This is the upper half of a clamp at the end of a drone's arm; it carries a rotor motor and its controller.

Datum: the motor's upright axis at the height of the tube's axis; x points outward.
- Arm tube: 50 mm outside, ending at x = -35. Leads rise from a 25 mm hole in its top at x = -92, through a rubber grommet 32 mm across, whose top at z = 31 is held down by this part.
- Lower clamp half: its top face lies at z = -0.5. M5 screws come up at x = -124 and -51, y = ±33.
- Motor: 89 mm foot at z = 35, with M6 threads at x, y = ±24. The foot has a central 32 mm bore, whose bearing begins 2.2 mm up. Below the bearing turn the shaft's end, which reaches down to z = 29, and its nut, 18 mm across flats.
- Controller case: on the same level, M3 screws at x = -137 and -81, y = ±37.
- Peak thrust 410 N upward; torque 25 N m.
- Rain and spray.
- 8,000 a year.

Thrust lifts this half off the tube, so the four clamp screws hold it. Taking moments about the rear pair, the front pair carries 410 × 124 / 73 = 700 N, or 350 N a screw. That is little for M5, and stiffness governs the shape.

It is an inverted tray in die-cast A380: a 4 mm deck with 3 mm walls, 90 mm wide and rounded under the motor. Two 5 mm cross ribs in line with the clamp screws form cradles on the tube. The lower edge stops at z = 0.5, which leaves a 1 mm gap between the halves, so the screws grip the tube before the halves meet.

Bosses thicken the deck to 6 mm at the motor bolts and give depth to the M3 threads. A spigot of just under 32 mm centres the motor. It is 2 mm high and ends 0.2 mm below the bearing, which it keeps in. A 28 mm hole lets the leads through. After casting only the holes are drilled and tapped, then it is powder-coated, with the threads and the spigot masked: 0.08 mm of powder on each side would use up nearly all of the spigot's 0.18 mm clearance in the motor's bore.

The part in build123d (millimetres):

```python
"""Motor mount."""

import math
from collections import namedtuple
from functools import cache
from build123d import *

DRAFT = 1.5
TUBE_D = 50
TUBE_END = -35
MOUNT_BACK, MOUNT_HALF, MOUNT_TOP, MOUNT_DECK, MOUNT_WALL = -145, 45, 35, 4, 3
CLAMP_GAP = 0.5
CLAMP_SCREWS = [(x, y) for x in (-124, -51) for y in (-33, 33)]
LEAD_X = -92
LEAD_D = 25
MOTOR_BOLTS = [(x, y) for x in (-24, 24) for y in (-24, 24)]
COVER_SCREWS = [(x, y) for x in (-137, -81) for y in (-37, 37)]
BEARING = (15, 32, 9)                     # 6002
BEARING_Z = (2.2, 35)


def tan(degrees): return math.tan(math.radians(degrees))


Z = Vector(0, 0, 1)


def outline(points, radius=0, plane=Plane.XY):
    """A polygon, with its corners rounded."""
    points = [tuple(p)[:2] for p in points]
    if sum(a[0] * b[1] - b[0] * a[1] for a, b in zip(points, points[1:] + points[:1])) < 0:
        points.reverse()
    with BuildSketch(plane) as sketch:
        Polygon(*points, align=None)
        if radius:
            fillet(sketch.vertices(), radius)
    return sketch.sketch


def oblong(x0, x1, y0, y1, radius=0, plane=Plane.XY):
    return outline([(x0, y0), (x1, y0), (x1, y1), (x0, y1)], radius, plane)


def circles(d, centres=((0, 0),), plane=Plane.XY):
    with BuildSketch(plane) as sketch:
        with Locations(*centres):
            Circle(d / 2)
    return sketch.sketch


def inside(sketch, wall):
    """The same outline, a wall further in."""
    face = Face(sketch.face().outer_wire().offset_2d(-wall))
    return face if face.normal_at().Z > 0 else -face


def level(z):
    return Plane.XY.offset(z)


def drafted(sketch, height, draft=DRAFT):
    """The sketch drawn out to a height (negative: backward), its sides leaning in by the draft."""
    solids = []
    for face in sketch.faces():
        way = face.normal_at() * math.copysign(1, height)
        solid = Solid.extrude(face, way * abs(height))
        sides = [side for side in solid.faces() if abs(side.normal_at().dot(way)) < 0.5]
        solids.append(solid.draft(sides, Plane(face.center(), z_dir=way), draft) if draft else solid)
    return solids


def pad(sketch, height, draft=DRAFT, both=False, mode=Mode.ADD):
    add(drafted(sketch, height, draft) + (drafted(sketch, -height, draft) if both else []), mode=mode)


def pocket(sketch, depth, draft=DRAFT):
    pad(sketch, depth, draft, mode=Mode.SUBTRACT)


def cones(d, centres, z0, z1, draft=DRAFT, plane=Plane.XY):
    """Bosses or core pins, d across at z0 and narrowing toward z1."""
    way, length = plane.z_dir * math.copysign(1, z1 - z0), abs(z1 - z0)
    spots = [Plane(plane.from_local_coords((x, y, z0)), z_dir=way) for x, y in centres]
    return [Solid.make_cone(d / 2, d / 2 - length * tan(draft), length, spot) if draft else Solid.make_cylinder(d / 2, length, spot) for spot in spots]


def bosses(d, centres, z0, z1, draft=DRAFT, plane=Plane.XY, mode=Mode.ADD):
    add(cones(d, centres, z0, z1, draft, plane), mode=mode)


def cored(d, centres, z0, z1, draft=DRAFT, plane=Plane.XY):
    bosses(d, centres, z0, z1, draft, plane, Mode.SUBTRACT)


Bore = namedtuple("Bore", "at along d depth tap tap_depth ream countersink pitch", defaults=(0, 0, 0, 0, 0))
PITCH = {2.5: 0.45, 3: 0.5, 4: 0.7, 5: 0.8, 6: 1, 8: 1.25}
CLEAR = {2.5: 2.9, 3: 3.4, 4: 4.5, 5: 5.5, 6: 6.6, 8: 9}


def tapped(at, along, size, depth, pitch=0):
    """A thread, drilled three pitches deeper than it is tapped."""
    step = pitch or PITCH[size]
    return Bore(Vector(at), Vector(along), round(size - step + 0.01, 1), depth + 3 * step + 0.3 * size, size, depth, pitch=pitch)


def clear(at, along, size, depth):
    return Bore(Vector(at), Vector(along), CLEAR[size], depth + 0.4 * CLEAR[size])


def drill(bores):
    """Cuts holes with the point of a 118 degree drill; a hole's depth is that of the tip."""
    tools = []
    for b in bores:
        full = b.depth - 0.3 * b.d
        r = max(b.tap, b.ream, b.d) / 2
        mouth = [(b.countersink / 2, -0.5), (b.countersink / 2, 0), (r, b.countersink / 2 - r)] if b.countersink else [(r, -0.5)]
        wide = [(r, b.tap_depth or full - 0.5)] + [(b.d / 2, b.tap_depth or full - 0.5)] if r > b.d / 2 else []
        profile = [(0, -0.5), *mouth, *wide, (b.d / 2, full), (0, b.depth)]
        face = Face(Wire.make_polygon([(u, 0, v) for u, v in profile]))
        tools.append(Solid.revolve(face, 360, Axis.Z).moved(Location(Plane(b.at, z_dir=b.along))))
    add(tools, mode=Mode.SUBTRACT)


def pod_deck_plan(back, z):
    """The outline of the mount and its cap: square at the arm's end, round under the motor."""
    with BuildSketch(level(z)) as plan:
        add(oblong(back, 0, -MOUNT_HALF, MOUNT_HALF))
        fillet(plan.vertices().group_by(Axis.X)[0], 14)
        Circle(MOUNT_HALF)
    return plan.sketch


def tube_trough():
    extrude(circles(TUBE_D, plane=Plane.YZ.offset(TUBE_END + 0.5)), MOUNT_BACK, mode=Mode.SUBTRACT)


def mount_wells():
    return cones(6.6, CLAMP_SCREWS, MOUNT_TOP + 1, 17)


@cache
def mount_casting():
    """Upper half of the clamp: a deck for motor and controller, on cradles that bear on the tube."""
    under = MOUNT_TOP - MOUNT_DECK
    with BuildPart() as mount:
        plan = pod_deck_plan(MOUNT_BACK, CLAMP_GAP)
        pad(plan, MOUNT_TOP - CLAMP_GAP, 1)
        pocket(inside(plan, MOUNT_WALL), under - CLAMP_GAP)
        for x, _ in CLAMP_SCREWS[::2]:
            pad(oblong(x - 2.5, x + 2.5, -MOUNT_HALF + 1.5, MOUNT_HALF - 1.5, plane=level(under + 1)), CLAMP_GAP - under - 1, 1)
        bosses(11.5, CLAMP_SCREWS, under + 1, CLAMP_GAP, 1)
        cored(3.8, CLAMP_SCREWS, CLAMP_GAP - 1, 11, 1)
        add(mount_wells(), mode=Mode.SUBTRACT)
        bosses(13, MOTOR_BOLTS, under + 1, under - 2, 3)
        bosses(7, COVER_SCREWS, under + 1, under - 4, 3)
        # A spigot centres the motor and keeps its lower bearing in
        bosses(BEARING[1] - 0.15, [(0, 0)], MOUNT_TOP - 1, MOUNT_TOP + BEARING_Z[0] - 0.2, 1)
        cored(BEARING[1] - 4.5, [(0, 0)], under - 1, MOUNT_TOP + 3, 2)
        cored(LEAD_D + 3, [(LEAD_X, 0)], under - 1, MOUNT_TOP + 1, 3)
        tube_trough()
    return mount.part


def mount_bores():
    return ([tapped((x, y, CLAMP_GAP), Z, 5, 15) for x, y in CLAMP_SCREWS] + [clear((x, y, MOUNT_TOP), -Z, 6, 7) for x, y in MOTOR_BOLTS]
            + [tapped((x, y, MOUNT_TOP), -Z, 3, 9.5) for x, y in COVER_SCREWS])


@cache
def make_motor_mount():
    with BuildPart() as mount:
        add(mount_casting())
        drill(mount_bores())
    return mount.part


result = make_motor_mount()
```
